Each rotor of our quadcopter has two hinged blades that turn on steel pins. A hub on the motor holds the pins' lower ends. We need the piece that holds their upper ends and keeps them from coming out.

Datum: rotor axis, z = 0 at the plane 0.15 mm above the blade roots. The hub's top face is at z = −4.7. The pins are 2 mm in diameter, stand at y = ±8.5 and rise to z = 1.65. The blade roots between are 6.6 mm across and must turn freely. The hub has a 1.9 mm hole on the axis, open to a screw from below.

At 10,000 rpm each blade pulls outward with about 94 N, half of it on this piece. It works outdoors, in dry air from 0 to 40 °C. Four go on each craft: 240,000 a year.

The two blades pull in opposite directions, so the cap is a straight bar from pin to pin, and the forces cancel within it. It is 24 mm long, 7 mm wide and 2.5 mm thick, moulded in glass-filled nylon.

Each pin enters a blind hole 1.75 mm deep. The 0.75 mm left above shuts the pin in. Between the hole's lead-in and the pin's chamfered end about 1.05 mm bears, so the pressure is 47 N / (2 × 1.05) = 22 MPa. Beyond each pin 2.5 mm of material remains at the bar's end.

A post in the middle stands on the hub and sets the gap, so tightening can't clamp the roots. It reaches 2.8 mm toward each pin, 2.4 mm short of a root. A 1.7 mm thread-forming screw enters it from below, which leaves the top closed. The top edges are rounded by 0.6 mm.

The model, in build123d:

```python
"""Hub cap. The upper bar of the hub: it shuts the blades' pins in. Its screw carries no torque, and can't back out, since the bell lies under its head."""

import math
from build123d import *

DRAFT = 0.7  # degrees, on the screw's hole; the bar and its post have 1, the pins' holes none
SLOPE = math.tan(math.radians(DRAFT))
SIDES = (-1, 1)  # left, right
CUT = Mode.SUBTRACT
PILOT = {2: 1.6, 1.7: 1.35, 1.4: 1.1}  # cored holes for thread-forming screws
SEAT, LEAD_IN = 0.05, 0.4  # by which a cored hole is larger than a ground pin, pilot or bearing; the chamfer of a seat or spigot
HUB_FOOT = 2.8
ROOT_H = 4.4
CAP_T = 2.5
HUB_PLAY = 0.15
PIVOT_R = 8.5
BAR_W = 7
BLADE_PIN = 2


def oblong(x0, x1, y0, y1, r=0.0):
    return [(x0, y0, r), (x1, y0, r), (x1, y1, r), (x0, y1, r)]


def rim(corners, z=0.0, by=0.0):
    """The outline through corners (x, y, radius) at height z, moved inward by `by`."""
    if sum(a[0] * b[1] - a[1] * b[0] for a, b in zip(corners, corners[1:] + corners[:1])) < 0:
        corners = corners[::-1]
    points, bends = [Vector(x, y, z) for x, y, _ in corners], []
    for k, point in enumerate(points):
        a, b = (point - points[k - 1]).normalized(), (points[(k + 1) % len(points)] - point).normalized()
        turn = math.atan2(a.cross(b).Z, a.dot(b))
        inward = Vector(-a.Y - b.Y, a.X + b.X).normalized()
        point += inward * (by / math.cos(turn / 2))
        r = corners[k][2] and max(corners[k][2] - math.copysign(1, turn) * by, 0.2)
        run, rise = r * math.tan(abs(turn) / 2), math.copysign(r / math.cos(turn / 2) - r, turn)
        bends.append((point - a * run, point + inward * rise, point + b * run) if r else (point,))
    edges = []
    for bend, following in zip(bends, bends[1:] + bends[:1]):
        edges += [Edge.make_three_point_arc(*bend)] if len(bend) > 1 else []
        edges.append(Edge.make_line(bend[-1], following[0]))
    return Wire(edges)


def prism(corners, z0, z1, draft=DRAFT, by=0.0, on=Plane.XY):
    """The outline at z0, drawn to z1; its walls lean in by the draft."""
    if not draft:
        return on * Solid.extrude(Face(rim(corners, z0, by)), (0, 0, z1 - z0))
    return on * Solid.make_loft([rim(corners, z0, by), rim(corners, z1, by + abs(z1 - z0) * math.tan(math.radians(draft)))], ruled=True)


def post(d, z0, z1, draft=DRAFT, at=(0, 0), on=Plane.XY):
    """A boss or a cored hole, d across at z0, that narrows toward z1."""
    foot, h = Plane((*at, z0), x_dir=(1, 0, 0), z_dir=(0, 0, z1 - z0)), abs(z1 - z0)
    return on * (Solid.make_cone(d / 2, d / 2 - h * math.tan(math.radians(draft)), h, foot) if draft else Solid.make_cylinder(d / 2, h, foot))


def posts(d, z0, z1, places, draft=DRAFT, on=Plane.XY):
    return [post(d, z0, z1, draft, at, on) for at in places]


def pilots(screw, mouth, floor, places, on=Plane.XY):
    """Cored holes for thread-forming screws, drafted about their nominal size."""
    return posts(PILOT[screw] + abs(floor - mouth) * SLOPE, mouth, floor, places, on=on)


def block(x0, x1, y0, y1, z0, z1, r=0.0, draft=0.0):
    return prism(oblong(x0, x1, y0, y1, r), z0, z1, draft)


def turned(profile, on=Plane.XY):
    """A body of revolution from points (radius, height)."""
    return on * Solid.revolve(Face(Wire.make_polygon([(r, 0, z) for r, z in profile])), 360, Axis.Z)


def seats(d, mouth, floor, places=((0, 0),), on=Plane.XY):
    """Plain holes with a lead-in at the mouth."""
    step = math.copysign(LEAD_IN, floor - mouth)
    return [on * turned([(0, mouth), (d / 2 + LEAD_IN, mouth), (d / 2, mouth + step), (d / 2, floor), (0, floor)]).translate((x, y, 0)) for x, y in places]


HUB_BAR = oblong(-BAR_W / 2, BAR_W / 2, -PIVOT_R - BAR_W / 2, PIVOT_R + BAR_W / 2, BAR_W / 2 - 0.1)
PIVOTS = [(0, s * PIVOT_R) for s in SIDES]
CAP_Z = HUB_FOOT + ROOT_H + 2 * HUB_PLAY
BLADE_PIN_L = 8  # ISO 2338
PIN_GRIP = (BLADE_PIN_L - CAP_Z + HUB_FOOT) / 2

with BuildPart() as cap:
    add(prism(HUB_BAR, 0, CAP_T, 1))
    fillet(cap.edges().group_by(Axis.Z)[-1], 0.6)
    add(block(-2.1, 2.1, -2.8, 2.8, 0, HUB_FOOT - CAP_Z, 2, 1))
    add([*seats(BLADE_PIN + SEAT, 0, PIN_GRIP + 0.1, PIVOTS), *pilots(1.7, HUB_FOOT - CAP_Z, 0.4, [(0, 0)])], mode=CUT)

result = cap.part
```
